To set the tilt of a lampshade, the user tightens a joint with bare fingers, up to 1 N m, on an M5 stud that stands 6.8 mm out from a spring washer 10 mm across, with full thread from 1.7 mm beyond the washer. The lamp has an old-brass look and is used indoors, and the part is in plain view. While it turns, it must stay within 20 mm of the stud's axis, because the cup over the lampholder begins there; plan for 12,000 a year.

Fingers need width to make 1 N m. A flat oval paddle, 21 mm wide and 14 mm high, brings the force at its edges down to about 48 N a side, and at 10.5 mm radius it turns well clear of the cup. It is 2.6 mm thick with rounded edges. Only the lower half of its root joins the boss; there the bending stress is 48 × 6.5 / 7.3 = 43 MPa, little for zinc.

That shape would need a lot of milling from bar, while a zinc die casting gives it in one shot, and 12,000 a year pays for the die. The parting runs through the paddle, and the boss tapers slightly from its 8 mm foot.

The boss is 12 mm long. It is drilled 9.5 mm deep and tapped M5 for 8 mm, so the stud never bottoms before the key clamps, and the outer end stays closed. Brass plating follows, with the thread masked.

The part in CadQuery (millimetres):

```python
"""Wing key."""

from math import radians, tan
import cadquery as cq

PIVOT_D = 5
PIVOT_PITCH = 0.8
KEY_BOSS_D = 8
KEY_BOSS_L = 12
KEY_W = 21
KEY_L = 14
KEY_T = 2.6
KEY_MID = 12
KEY_TAPPED, KEY_DRILLED = 8, 9.5


def drilled(d, depth):
    """What a twist drill takes out, up from z = 0."""
    return (
        cq.Workplane("XZ")
        .polyline([(0, 0), (d / 2, 0), (d / 2, depth), (0, depth + d / 2 / tan(radians(59)))])
        .close()
        .revolve(360, (0, 0, 0), (0, 1, 0))
    )


def key_blank():
    """The boss stands on z = 0, the paddle lies in the xz plane."""
    r = KEY_BOSS_D / 2
    paddle = (
        cq.Workplane("XZ")
        .center(0, KEY_MID)
        .ellipse(KEY_W / 2, KEY_L / 2)
        .extrude(KEY_T / 2, both=True)
        .edges("%ELLIPSE")
        .fillet(1)
    )
    section = (
        cq.Sketch()
        .polygon([(0, 0), (r, 0), (r - 0.3, KEY_BOSS_L), (0, KEY_BOSS_L), (0, 0)])
        .vertices(cq.selectors.NearestToPointSelector((r - 0.3, KEY_BOSS_L, 0)))
        .fillet(3)
        .reset()
    )
    boss = cq.Workplane("XZ").placeSketch(section).revolve(360, (0, 0, 0), (0, 1, 0))
    return paddle.union(boss)


result = (
    key_blank()
    .cut(drilled(PIVOT_D - PIVOT_PITCH, KEY_DRILLED))
    .cut(cq.Workplane("XY").circle(PIVOT_D / 2).extrude(KEY_TAPPED))
)
```
